This ring is the glowing band round a 69 mm dog toy, and also the mouth by which the upper half screws onto the lower. Measure z from the ball's centre, up the axis.

- The lower half has a right-hand male thread: crest 57.5 mm across, 1.1 mm high, pitch 2 mm, first turn at z = 2.8. The ring lands on a flat face at z = -2.75 that reaches out to radius 31.5.
- An O-ring of 1.98 mm cord sits on a floor of radius 27.54, centred at z = -1.05.
- The upper half offers a glue skirt of bore radius 30.12, from z = 2.75 to 5.05.
- Foam covers end at z = ±2.75 and roll on the floor at radius 34.3. The ring must not touch the floor.

LEDs shine from inside. Hands twist it with 3 N m on a greased thread, and it must keep out splashes. The tool room has no moulds with rotating cores. We need 60,000 a year.

The ring has to pass light, seal and hold a thread, so I injection-mould it in translucent PC. The show face is 5.5 mm high at radius 32.7, about 1.6 mm inside the rolling line.

A seal bore of 58.25 mm leaves 1.58 mm for the 1.98 mm cord, a squeeze of 20 %. A 25 degree lead-in below it eases the O-ring in.

With no rotating core, I limit the female thread to 345 degrees. Core and cavity can then meet along its crest and pull straight apart. It stands 1.1 mm in from a 58 mm bore and overlaps the male thread by 0.85 mm. At 3 N m with greased friction near 0.1 it pulls about 470 N. That is only 2 MPa of shear at its root, 1.3 mm thick and 175 mm long. Acting about 0.68 mm out from the wall, the pull also bends the root to about 6.5 MPa, still little for PC.

A collar of radius 30.05, 1 mm thick, stands up inside the skirt for the glue.

CAD program (FreeCAD, mm):

```python
"""Light ring."""

import FreeCAD as App
import Part
from FreeCAD import Vector
from math import radians, tan

BAND_H = 5.5
BAND_R = 32.7
RIM_Z = BAND_H / 2
DRAFT = 0.5
THREAD_D = 57.5
THREAD_PITCH = 2
THREAD_DEPTH, THREAD_PLAY, THREAD_ROOT, THREAD_FLANK, RUN_IN = 1.1, 0.25, 1.3, 20, 20  # the ends rise over RUN_IN degrees
NUT_Z, NUT_ARC = 2.0, 345  # the female thread is one turn in the open light ring, which two plain cores can form
NUT_R = THREAD_D / 2 + THREAD_PLAY
LAP_R, LAP_TOP = 30.05, 5.0  # the light ring's collar, inside the upper liner's skirt
ORING_BORE, ORING_CORD, ORING_STRETCH, ORING_SQUEEZE = 54, 2, 0.02, 0.2  # O-ring 54 x 2
GLAND_Z, GLAND_W, SEAL_LEAD = -2.35, 2.6, (0.65, 1.4)  # the lead-in is 25 degrees, and its mouth 0.5 wider than the ring
GLAND_R = ORING_BORE / 2 * (1 + ORING_STRETCH)
SEAL_R = GLAND_R + ORING_CORD * (1 - ORING_STRETCH / 2) * (1 - ORING_SQUEEZE)


def thread(root_r, way, z, arc):
    """The shell thread on a wall of radius root_r; way 1 stands out, -1 in. It starts on +x at height z, and both ends run in from the wall."""
    slope, foot, rise = tan(radians(THREAD_FLANK)), 0.3, THREAD_PITCH * arc / 360
    crest, base = THREAD_ROOT / 2 - THREAD_DEPTH * slope, THREAD_ROOT / 2 + foot * slope
    corners = [(-foot, -base), (THREAD_DEPTH, -crest), (THREAD_DEPTH, crest), (-foot, base)]
    points = [Vector(root_r + way * r, 0, h) for r, h in corners]
    section = Part.makePolygon(points + points[:1])
    helix = Part.Wire(Part.makeHelix(THREAD_PITCH, rise, root_r))
    ridge = helix.makePipeShell([section], True, True)
    ramp = [(-0.2, -1), (THREAD_DEPTH + 0.1, RUN_IN), (THREAD_DEPTH + 2, RUN_IN), (THREAD_DEPTH + 2, -1)]
    for end, height, onward in ((0, 0, 1), (arc, rise, -1)):
        outline = [App.Rotation(Vector(0, 0, 1), end + onward * a).multVec(Vector(root_r + way * r, 0, height - 1)) for r, a in ramp]
        ridge = ridge.cut(Part.Face(Part.makePolygon(outline + outline[:1])).extrude(Vector(0, 0, 2)))
    return ridge.translated(Vector(0, 0, z))


def make_light_ring():
    """The band that shows; it is the upper half's mouth, with the seal's bore and the female thread."""
    lean, seal_top = tan(radians(2 * DRAFT)), GLAND_Z + GLAND_W + 0.65
    profile = [(SEAL_R + SEAL_LEAD[0], -RIM_Z), (BAND_R + lean * RIM_Z, -RIM_Z), (BAND_R - lean * RIM_Z, RIM_Z), (LAP_R + 0.02, RIM_Z), (LAP_R - 0.02, LAP_TOP - 0.2), (LAP_R - 0.2, LAP_TOP),
               (NUT_R, LAP_TOP), (NUT_R, seal_top + 0.3), (SEAL_R - 2 * lean, seal_top), (SEAL_R, SEAL_LEAD[1] - RIM_Z)]
    points = [Vector(r, 0, z) for r, z in profile]
    ring = Part.Face(Part.makePolygon(points + points[:1])).revolve(Vector(0, 0, 0), Vector(0, 0, 1), 360)
    return ring.fuse(thread(NUT_R, -1, NUT_Z, NUT_ARC)).removeSplitter()


result = make_light_ring()
Part.show(result)
```
